We need the load-bearing frame of a humanoid robot's left upper arm, 50 a year, between the drive that twists the arm and the elbow drive. The datum is the twist axis at the upper drive's output face, which has a 13.9 mm spigot, six M3 threads on a 22 mm circle, a 2.5 mm dowel and a 7 mm cable bore. The elbow axis runs sideways, 121 mm lower and 14 mm forward; its drive, 56 mm across, goes in from the body side against a face 13 mm outward of the datum axis, with a 43.9 mm pilot 6 mm long and six M3 screws on a 51 mm circle. The forearm's bracket turns close over these screws, 20 mm outward of the datum axis. Two cover screws pass from behind at 29 and 67 mm down, where the front cover's 7.8 mm posts end 17 mm behind the axis and the rear cover's start at 20. Covers leave a nearly square room, 23 mm to each side of the axis, down to 80 mm. A 3.5 mm cable runs between the drives, and either can load the frame with 28 N m.

The elbow drive sits to one side, so the frame is a channel whose 6 mm web lies outward and ends in the elbow's ring. The open side faces the body and takes the cable.

A 6 mm plate closes the top and carries the upper drive's spigot, screws and dowel. Its 8 mm bore lets the cable down toward the open side; the slot beside the bore runs the other way, to the web, and this cable doesn't need it. The flanges are 3 mm thick and stand 40 mm apart outside, so the rear one lies exactly between the cover posts. The front one has 8 mm holes that let the posts through.

An 18 × 56 mm window lightens the web. At that section 28 N m of sideways bending gives about 20 MPa. Twisting is worse in an open channel: 28,000 × 6 / 2,070 = 81 MPa of shear, still modest for aluminium 7075-T6.

The ring's 44 mm bore centres the elbow drive, with the screw heads sunk. The frame is milled from both sides and the top, with inner corners rounded for the cutter. The holes for the cover posts and their screws are drilled from the front.

CAD program (CadQuery, mm):

```python
"""Left arm bone.

The origin lies on the twist axis at the height of the shoulder's roll axis, 93 above the upper drive's output face; x is outward, -y forward, z up.
"""

import math
import cadquery as cq

ELBOW_Y, ELBOW_Z = -14, -214  # from the shoulder's roll axis
CLEAR = {2: 2.4, 2.5: 2.9, 3: 3.4, 4: 4.5, 5: 5.5}
SINK = {2: 4.2, 2.5: 5.2, 3: 6, 4: 7.6, 5: 9.2}
LEAD = 0.3
POST_D = 7.8
SMALL_D, SMALL_LENGTH = 56, 48
PILOT, CIRCLE, BOLT = 44, 51, 3
SPIGOT, OUT_CIRCLE, OUT_BOLT = 14, 22, 3
DOWEL_D, DOWEL_PLAY = 2.5, 0.05  # of an output; play is in the limb's bracket
BORE = 7
NOSE = -1
SHOULDER = -7
SPIGOT_H = 1.5
KEYHOLE = (11, 5.6)
ARM_PLATE_T = 6
ARM_FOOT = (-45, -39)
ARM_FACE = ARM_FOOT[0] - SMALL_LENGTH
BONE_W, BONE_D, BONE_FLANGE, BONE_END = -14, 20, 3, -184
ELBOW_FACE = 20
ARM_POSTS = [(0, z) for z in (-122, -160)]


def belt(workplane, *wheels):
    """The outline of a belt laid anticlockwise round wheels (u, v, radius); no radius is a sharp corner, a negative one a hollow."""
    wheels = [(complex(w[0], w[1]), w[2] if len(w) > 2 else 0) for w in wheels]
    runs = []
    for (a, ra), (b, rb) in zip(wheels, wheels[1:] + wheels[:1]):
        k = (ra - rb) / abs(b - a)
        normal = (b - a) / abs(b - a) * complex(k, -math.sqrt(1 - k * k))
        runs.append((a + ra * normal, b + rb * normal))
    outline = workplane.moveTo(runs[0][0].real, runs[0][0].imag)
    for (a, b), (c, _) in zip(runs, runs[1:] + runs[:1]):
        outline = outline.lineTo(b.real, b.imag)
        if abs(c - b) > 1e-6:
            outline = outline.tangentArcPoint((c.real, c.imag), relative=False)
    return outline.close()


def block(x0, x1, y0, y1, z0, z1):
    return cq.Workplane("XY", origin=(x0, y0, z0)).box(x1 - x0, y1 - y0, z1 - z0, centered=False)


def on(part, plane, origin):
    """The part with a workplane at that origin."""
    return part.copyWorkplane(cq.Workplane(plane, origin=origin))


def output_seat(part, thick):
    """Where a drive's output is bolted on: pilot, dowel, cable bore and six holes; a slot lengthens the cable bore along x."""
    face = (0, 0, ARM_FACE)
    part = on(part, "XY", face).pushPoints([(0, 0)]).cboreHole(BORE + 1, SPIGOT, SPIGOT_H + 0.2, thick)
    part = part.edges(cq.selectors.NearestToPointSelector(face)).chamfer(LEAD)
    part = on(part, "XY", face).pushPoints([(-OUT_CIRCLE / 2, 0)]).hole(DOWEL_D + DOWEL_PLAY, thick)
    part = on(part, "XY", face).polarArray(OUT_CIRCLE / 2, 30, 360, 6).hole(CLEAR[OUT_BOLT], thick)
    slot = (
        cq.Workplane("XY", origin=(KEYHOLE[0] / 2, 0, ARM_FACE - thick))
        .slot2D(KEYHOLE[0] + KEYHOLE[1], KEYHOLE[1])
        .extrude(thick)
    )
    return part.cut(slot)


def front_seat(part):
    """Where a drive's nose goes through a plate: its pilot bore and six sunk holes."""
    thick = NOSE - SHOULDER
    back = (ELBOW_FACE + SHOULDER, ELBOW_Y, ELBOW_Z)
    front = (ELBOW_FACE + NOSE, ELBOW_Y, ELBOW_Z)
    part = on(part, "YZ", front).pushPoints([(0, 0)]).hole(PILOT, thick)
    part = part.edges(cq.selectors.NearestToPointSelector(back)).chamfer(LEAD)
    return (
        on(part, "YZ", front)
        .polarArray(CIRCLE / 2, 30, 360, 6)
        .cboreHole(CLEAR[BOLT], SINK[BOLT], BOLT, thick)
    )


def make_left_arm_bone():
    """A channel from the yaw drive's output down to the elbow drive's ring."""
    web, inside, r = (ELBOW_FACE + SHOULDER, ELBOW_FACE + NOSE), BONE_D - BONE_FLANGE, SMALL_D / 2 + 1

    channel = block(BONE_W, web[0], -BONE_D, BONE_D, BONE_END + 4, ARM_FACE).cut(
        block(BONE_W, web[0], -inside, inside, BONE_END - 20, ARM_FACE - ARM_PLATE_T).edges("|X").fillet(3.2)
    )
    plate = belt(
        cq.Workplane("YZ", origin=(web[0], 0, 0)),
        (-BONE_D, ARM_FACE),
        (-BONE_D - 8, ELBOW_Z + r + 7, -8),
        (ELBOW_Y, ELBOW_Z, r),
        (BONE_D, BONE_END + 4),
        (BONE_D, ARM_FACE),
    ).extrude(web[1] - web[0])
    window = block(*web, -9, 9, -170, -114).edges("|X").fillet(8)
    part = channel.union(plate).cut(window)

    part = output_seat(part, ARM_PLATE_T)
    part = front_seat(part)
    part = on(part, "XZ", (0, -BONE_D, 0)).pushPoints(ARM_POSTS).hole(POST_D + 0.2, BONE_FLANGE)
    return on(part, "XZ", (0, inside, 0)).pushPoints(ARM_POSTS).hole(CLEAR[3], BONE_FLANGE)


result = make_left_arm_bone()
```
